When a scissor lift reaches its lowest point, the cross beam that drives it must run against something solid. The same pieces carry the hinge of two service props.

- The beam's flat rear face arrives square, and covers all heights from the base plate up to 80 above it.
- Four pieces share the blow. If the motor drives a loaded lift down at peak torque, each takes 66 kN, centred 31 above the base.
- They stand in pairs. Each pair straddles a 15 mm thick prop on a 16 mm shaft, whose axis is 56 behind the beam's stopped face and 31 above the base. A working prop puts 6.4 kN on each piece.
- The base is 12 mm plate, may be slotted, and must stay flush underneath. Its edge lies 3 behind the beam's stopped face, because the beam reaches down past it.
- No machining is possible after welding.
- 480 pieces a year.

One upright plate can do both jobs: its front edge meets the beam and a hole behind it carries the shaft.

I cut it by laser from 15 mm S355, 90 long and 50 high. The front 3 mm overhang the base's edge, and the other 87 resist the blow: 66 kN x 31 mm on 15 x 87²/6 is about 108 MPa at the foot. The height puts the edge on both sides of the line of force.

The slots are 0.3 longer than the tenons, so they alone don't bring the four front edges into line. One plate might then take the whole blow, and 4 x 108 = 432 MPa is more than S355 bears. So the four must be clamped with their front edges against a straight bar while they are welded. If one plate of a pair still takes both shares, it sees 216 MPa and holds.

The shaft's hole is drilled 16.5 in a jig, which lets the shaft pass through four plates that were only placed by their slots and the bar. About 25 mm of metal stays behind it, and a working prop presses with 6400 / (16 x 15) = 27 MPa.

A tenon 40 wide and 11 long sets the plate in the base without coming through. The rear top corner is rounded to 15 and the front one to 4.

The part in CadQuery (millimetres):

```python
"""Beam stop. A pair on each side stops the nut beam at the bottom of the stroke, and is the fork of a prop."""

from math import sqrt
import cadquery as cq

FLOAT = 0.5
DECK_Z, DECK_T = 405, 4
DECK_TOP = DECK_Z + DECK_T
BEAM_H = 100
BEAM_TOP = DECK_TOP + BEAM_H
KEYHOLE_Y = 545
LOWERED = 765
OVERTRAVEL = 15
BOTTOM = LOWERED - OVERTRAVEL
PLATFORM_T = 5
CHANNEL_T = 5
BASE_T = 12
BASE_TOP = BEAM_TOP + BASE_T
ROLLER_D = 62
ARM_L = 900
INNER_X = 200
LUG_T = 15
TENON = 40
PIVOT_Y, LOW_Z = -430, BASE_TOP + ROLLER_D / 2
HANG = PLATFORM_T + CHANNEL_T + ROLLER_D / 2


def nut_y(platform_z):
    return PIVOT_Y + sqrt(ARM_L**2 - (platform_z - HANG - LOW_Z) ** 2)


NUT_LOW = nut_y(BOTTOM)
NUT_BEAM = (2 * (INNER_X - FLOAT), 100, 65)
STOP_Y, BEAM_STOP = NUT_LOW + NUT_BEAM[2] / 2, (90, 50)
PROP_Y = KEYHOLE_Y
PROP_HOLE = 16.5

length, height = BEAM_STOP
stop = (
    cq.Workplane("YZ")
    .rect(length, height, centered=False)
    .extrude(LUG_T / 2, both=True)
    .edges("|X").edges(">Z").edges(">Y").fillet(15)
    .edges("|X").edges(">Z").edges("<Y").fillet(4)
)
tenon = (
    cq.Workplane("YZ")
    .center(length / 2, (1 - BASE_T) / 2)
    .rect(TENON, BASE_T - 1)
    .extrude(LUG_T / 2, both=True)
)
prop_hole = (
    cq.Workplane("YZ")
    .center(PROP_Y - STOP_Y, LOW_Z - BASE_TOP)
    .circle(PROP_HOLE / 2)
    .extrude(LUG_T, both=True)
)

result = stop.union(tenon).cut(prop_hole)
```
